Half a forearm is wanted: the side nearer the body, on a toy robot whose right hand is a drill. The two halves close round the drill and also form the elbow's tongue.

Measure from the elbow's axis, along the forearm. The seam runs through the middle of the tongue.

- **Elbow:** a steel pin of 2.7 mm crosses a fork with a gap of 5.2. The fork's floor is 5 from the axis. The arm bends from 0 to 90 degrees and stops there.
- **Brake:** an O-ring, 2.5 bore and 1.5 cord, goes round the pin inside the tongue. It should be squeezed by about a fifth.
- **Drill:** its axis lies 2.5 below the elbow's. It has a flange 19.8 across from 20.8 to 21.9, then an octagon 19.6 over its corners. It must not turn or pull out at 90 N.
- **Other half:** screw boss at 17 and a 2 mm peg at 9.7, both on the drill's axis. The peg stands 2.5 past the seam, and a spigot on the boss, 3.8 across, stands 1 past it. The screw is a 2.3 self-tapper with a head of 4.4.

The collar may be 26 across and 25 long. Make 200,000 a year.

A pull on the drill has to end in solid plastic, so the collar closes in front of the flange. Its opening is an octagon, 19.8 over the corners, which also stops the drill from turning. The flange overlaps the flats by up to 0.75 mm, about 30 mm² with both halves, so 90 N gives 3 MPa. A rib behind the flange stops it from sliding back.

At the elbow this half carries 2.5 mm of tongue, which leaves 0.1 a side in the fork. The pin's hole is 2.8. Round it lies half of the O-ring's pocket, 5.1 across and 0.95 deep: (5.1 - 2.7) / 2 = 1.2 mm for a 1.5 cord, squeezed by a fifth. The pocket has no chamfer at its mouth and is 5.1 right up to the seam, where the cord's crown lies. With a 0.3 chamfer in both halves it would be 5.7 across there and leave (5.7 - 2.7) / 2 = 1.5 mm. Only the chamfer's edges, 0.3 to each side of the seam, would still press on the cord. Its middle lies 2.1 from the axis, so they would sink in by 2.1 + √(0.75² - 0.3²) - 2.55 = 0.24 mm, a sixth of the cord instead of a fifth. The other half's designer is asked for the same pocket, 5.1 across and 0.95 deep with no chamfer, since the cord lies half in each. Two flanks of the tongue, 4.95 from the axis, meet the fork's floor at 0 and 90 degrees.

The screw's well is on this side, facing the body, and a socket takes the peg. The half is moulded in ABS, opens at the seam and is gated on the tongue, which the fork mostly hides.

The model, in build123d:

```python
"""Right forearm inner."""

import math
from build123d import *

def around(radius, degrees, centre=(0, 0)):
    return (centre[0] + radius * math.cos(math.radians(degrees)), centre[1] + radius * math.sin(math.radians(degrees)))


FRONTAL = Plane.XZ
LATERAL, LEFT, RIGHT = Plane.YZ, 1, -1  # limbs and gearbox: outlines in (y, z)
OUTER, INNER = 1, -1  # halves of a limb, as on the left side
WALL = 1.5
RIB = 1.2
DRAFT = 1
PIN_DRAFT = 0.6
FAR = 30  # clear of the crown of any shell
PLAY, GAP = 0.1, 0.2  # a side in a moulded bearing, and between mouldings that pass each other
RUN, LEAD_IN = 0.1, 0.3  # a bore over the steel pin that it runs on; the chamfer at a hole's mouth
PILOT_D, CLEAR_D, BOSS_D, WELL_D, TUBE_D = 1.8, 2.5, 4.8, 5, 7.2
SPIGOT_D, SPIGOT_H, SCREW_SEAT = 3.8, 1, 2.5  # the head bears SCREW_SEAT from the seam
PEG_D, PEG_H, PEG_POST_D, PEG_SOCKET_D = 2, 2.5, 2.8, 4.2
FORK_GAP = 5.2
FORK_FLOOR = 5
TONGUE_R = 4.6
TONGUE_L, STOP_START = 8.5, 2
ELBOW_PIN_D = 2.7
ELBOW_POCKET_D = 5.1
ELBOW_POCKET_H = 0.95
DRILL_Z = -2.5
COLLAR_PROFILE = [(0, 5.4), (4.4, 5.6), (8.4, 9.4, 5), (10.9, 12.6, 2), (11.2, 14.8), (10.8, 15.2), (11.5, 15.6), (11.7, 18.6), (11.2, 19),
                  (11.7, 19.4), (11.7, 23.4, 1.2), (0, 23.7)]  # (radius, length)
DRILL_STEPS = [(20.8, 24.2, 9.8), (24.2, 34.5, 8.8), (34.5, 43, 7.1), (43, 50.5, 5.1)]  # octagons: from, to, radius over the corners
DRILL_SEAT, DRILL_SEAT_R = DRILL_STEPS[0][0] - PLAY, 8.9  # a rib round the collar's inside backs the drill's flange
COLLAR_ROOM = [(0, 7.2), (3.8, 7.3), (7.4, 10.5), (9.5, 13.2), (10.1, 19.3), (DRILL_SEAT_R, 19.4), (DRILL_SEAT_R, DRILL_SEAT - PLAY / 2),
               (10.1, DRILL_SEAT), (10.2, 22), (0, 22.2)]
FOREARM_SCREW = {RIGHT: (-17, DRILL_Z), LEFT: (-18.5, -3)}
FOREARM_PEG = {RIGHT: (-9.7, DRILL_Z), LEFT: (-10.6, -3)}


def outline_edges(points, inset=0.0):
    """The lines and arcs through points, moved inward by inset."""
    spots = [Vector(p[0], p[1]) for p in points]
    following = spots[1:] + spots[:1]
    hand = math.copysign(1, sum(a.cross(b).Z for a, b in zip(spots, following)))
    corners = []
    for k, point in enumerate(points):
        come, go = (spots[k] - spots[k - 1]).normalized(), (following[k] - spots[k]).normalized()
        half = math.atan2(come.cross(go).Z, come.dot(go)) / 2
        left = Vector(-come.Y - go.Y, come.X + go.X).normalized()
        tip = spots[k] + left * (hand * inset / math.cos(half))
        if len(point) < 3:
            corners.append([tip])
            continue
        radius = max(point[2] - inset * hand * math.copysign(1, half), 0.2)
        run, bulge = radius * math.tan(abs(half)), math.copysign(radius / math.cos(half) - radius, half)
        corners.append([tip - come * run, tip + left * bulge, tip + go * run])
    edges = []
    for here, then in zip(corners, corners[1:] + corners[:1]):
        if len(here) > 1:
            edges.append(Edge.make_three_point_arc(*here))
        edges.append(Edge.make_line(here[-1], then[0]))
    return edges


def outline(points, inset=0.0):
    return Wire(outline_edges(points, inset))


def stack(plane, levels, side=1):
    """A faceted solid through levels of (height, outline, inset)."""
    return Solid.make_loft([plane.offset(side * h) * outline(points, inset) for h, points, inset in levels], ruled=True)


def prism(plane, points, start, end, draft=DRAFT, inset=0.0):
    """An outline drawn from one height to another; it narrows by draft on the way."""
    return stack(plane, [(start, points, inset), (end, points, inset + abs(end - start) * math.tan(math.radians(draft)))])


def pin(plane, at, d, start, end, draft=PIN_DRAFT):
    """A round post or core pin, d across at start; it narrows by draft on the way."""
    foot = Plane(plane.from_local_coords((*at, start)), plane.x_dir, plane.z_dir * math.copysign(1, end - start))
    length = abs(end - start)
    if not draft:
        return Solid.make_cylinder(d / 2, length, foot)
    return Solid.make_cone(d / 2, d / 2 - length * math.tan(math.radians(draft)), length, foot)


def turned(profile, origin, direction):
    """A profile of (radius, length) revolved about an axis."""
    return Plane(origin, z_dir=direction) * Solid.revolve(Plane.XZ * Face(outline(profile)), 360, Axis.Z)


def bore(plane, at, d, start, end, draft=0.0, mouths=1):
    """A hole with a lead-in at its start, or at both ends."""
    r, length = d / 2, abs(end - start)
    far = [(r, length - LEAD_IN), (r + LEAD_IN, length)] if mouths == 2 else [(r - length * math.tan(math.radians(draft)), length)]
    return turned([(0, 0), (r + LEAD_IN, 0), (r, LEAD_IN), *far, (0, length)], plane.from_local_coords((*at, start)),
                  plane.z_dir * (end - start))


def peg(plane, at, d, start, end, draft=0.0):
    """A post with a lead-in at its end."""
    length = abs(end - start)
    r = d / 2 - length * math.tan(math.radians(draft))
    return turned([(0, 0), (d / 2, 0), (r, length - LEAD_IN), (r - LEAD_IN, length), (0, length)], plane.from_local_coords((*at, start)),
                  plane.z_dir * (end - start))


def half_turned(plane, profile, axis, side):
    """An outline in a parting plane, revolved to one side about an axis that lies in that plane."""
    solid = Solid.revolve(plane * Face(outline(profile)), 180, axis)
    return solid if plane.to_local_coords(solid.center()).Z * side > 0 else solid.rotate(axis, 180)


def well(plane, at, side):
    """What is cut for a screw's head and shank, and for the spigot of the boss opposite."""
    return [pin(plane, at, WELL_D, side * SCREW_SEAT, side * FAR, -PIN_DRAFT), pin(plane, at, CLEAR_D, 0, side * (SCREW_SEAT + 1), 0),
            bore(plane, at, SPIGOT_D + 1.5 * PLAY, 0, side * SPIGOT_H)]


def shell(plane, side, outer, room, threaded, screws, pegs=()):
    """A half shell, outer less room. The threaded half has bosses with spigots and pegs; the other, wells and sockets."""
    far = side * FAR
    with BuildPart() as hollow:
        add(room)
        add([pin(plane, at, BOSS_D if threaded else TUBE_D, 0, far, -PIN_DRAFT) for at in screws], mode=Mode.SUBTRACT)
        for at in pegs:
            add(pin(plane, at, PEG_POST_D if threaded else PEG_SOCKET_D, 0, far, -PIN_DRAFT), mode=Mode.SUBTRACT)
        for at in screws if threaded else pegs:
            add((pin(plane, at, PILOT_D, 0, far) if threaded else bore(plane, at, PEG_D + GAP, 0, far, PIN_DRAFT)) & room)
    with BuildPart() as half:
        add(outer)
        add(hollow.part, mode=Mode.SUBTRACT)
        if threaded:
            add([pin(plane, at, SPIGOT_D, 0, -side * SPIGOT_H, 0) - pin(plane, at, PILOT_D, side, -far, 0) for at in screws])
            for at in pegs:
                add(peg(plane, at, PEG_D, 0, -side * PEG_H))
        else:
            add([cut for at in screws for cut in well(plane, at, side)], mode=Mode.SUBTRACT)
    return half.part


def tongue_outline():
    """The forearm's tongue. Its two flanks meet the fork's floor with the elbow straight and fully bent."""
    flank, corner = FORK_FLOOR - PLAY / 2, around(TONGUE_R / math.cos(math.radians(22.5)), 67.5)
    return [(-TONGUE_L, flank - WALL), (-flank - RIB, flank), (-STOP_START, flank), (0, TONGUE_R), (*corner, TONGUE_R - PLAY),
            (TONGUE_R, corner[0] / 2), (TONGUE_R, -STOP_START / 2),
            (flank, -STOP_START), (flank, -TONGUE_R, 1), (-TONGUE_L, -TONGUE_R)]


def forearm_half(arm, half, outer, room, opening):
    """Either half of either forearm, with its half of the tongue. Each has half the friction ring's pocket."""
    side, face = arm * half, FORK_GAP / 2 - PLAY
    with BuildPart() as forearm:
        add(shell(LATERAL, side, outer + prism(LATERAL, tongue_outline(), 0, side * face, 0), room, half == OUTER, [FOREARM_SCREW[arm]],
                  [FOREARM_PEG[arm]]))
        add(opening, mode=Mode.SUBTRACT)
        # The pocket has no lead-in, as the ring's crown lies at the seam
        add([pin(LATERAL, (0, 0), ELBOW_PIN_D + RUN, 0, side * face, 0), pin(LATERAL, (0, 0), ELBOW_POCKET_D, 0, side * ELBOW_POCKET_H, 0)],
            mode=Mode.SUBTRACT)
    return forearm.part


def octagon(radius, centre=(0, 0)):
    return [around(radius, 45 * k, centre) for k in range(8)]


def drill_opening():
    return prism(FRONTAL, octagon(DRILL_STEPS[0][2] + PLAY, (0, DRILL_Z)), DRILL_STEPS[0][0] + 1, DRILL_STEPS[0][1], 0)


half = INNER

outer, room = (half_turned(LATERAL, [(-p[1], DRILL_Z + p[0], *p[2:]) for p in profile], Axis((0, 0, DRILL_Z), (0, 1, 0)), RIGHT * half)
               for profile in (COLLAR_PROFILE, COLLAR_ROOM))

result = forearm_half(RIGHT, half, outer, room, drill_opening())
```
